- Backs a vertical joint in a machine's sheet-metal hood, so that the front side panel can be removed while the rear one stays on.
- Both panels are 1.9 mm steel and flush outside. The rear panel begins 1,025 mm behind the front axle, with a 0.5 mm gap ahead of it.
- The panels' flat height runs from about 234 to 690 mm above ground.
- The front panel has M6 clearance holes 20 mm ahead of the joint, at heights of 288, 466 and 644 mm. In line above them, at 679 mm, it carries a pressed-in M6 nut for the cowl, 11 mm across, which stands out on the inside. The cowl laps over both panels at the joint from about 669 mm up.
- The part stays with the rear panel. Its fixings must need no hand behind the sheet.
- Load: wind, vibration and leaning hands. Rain.
- 150 wanted a year.

A flat strip behind both sheets closes most of the gap and gives the screws something to hold. I cut it by laser from the same 1.9 mm DC01 as the panels, so it can be welded to the rear one without burning through either.

It is 60 mm wide. The 25 mm behind the rear panel is for the weld, and the 35 mm behind the front panel holds the fixings. At 398 mm long it stays on the flat of the panels and reaches past the outer screws. It runs from 262 to 660 mm above ground, which keeps it clear of the cowl's nut. The gap stays open for about 28 mm below it and for 9 mm above it, up to the cowl's edge, and a little rain can get in there.

Three 8.75 mm holes take pressed-in M6 nuts, so the front panel comes off from outside with one key. The corners are rounded to 3 mm.

The model, in build123d:

```python
"""Seam strip."""

from build123d import *

def row_of(pitch, count, middle=0): return [middle + pitch * (k - (count - 1) / 2) for k in range(count)]


T2 = 1.9
CLINCH = (8.75, 11, 4)  # M6 self-clinching nut: hole, body, height
SEAM_STRIP = ((990, 1050), (262, 660))
SEAM_SCREWS = [(1005, z) for z in row_of(178, 3, 466)]


def outline(corners, plane=Plane.XY):
    """A polygon; a third number rounds that corner."""
    with BuildSketch() as sketch:
        points = [c[:2] for c in corners]
        turning = sum(a[0] * b[1] - a[1] * b[0] for a, b in zip(points, points[1:] + points[:1]))
        Polygon(*(points if turning > 0 else points[::-1]), align=None)
        for x, y, r in [c for c in corners if len(c) > 2 and c[2]]:
            fillet(sketch.vertices().sort_by_distance((x, y, 0))[0], r)
    return plane * sketch.sketch


def rectangle(xs, ys, r=0, plane=Plane.XY):
    return outline([(xs[0], ys[0], r), (xs[1], ys[0], r), (xs[1], ys[1], r), (xs[0], ys[1], r)], plane)


def holes(d, points, plane=Plane.XY, depth=None):
    with Locations(*[plane.location * Pos(*p) for p in points]):
        Hole(d / 2, depth)


with BuildPart() as p:
    extrude(rectangle(*SEAM_STRIP, 3), amount=T2)
    holes(CLINCH[0], SEAM_SCREWS)

result = p.part
```
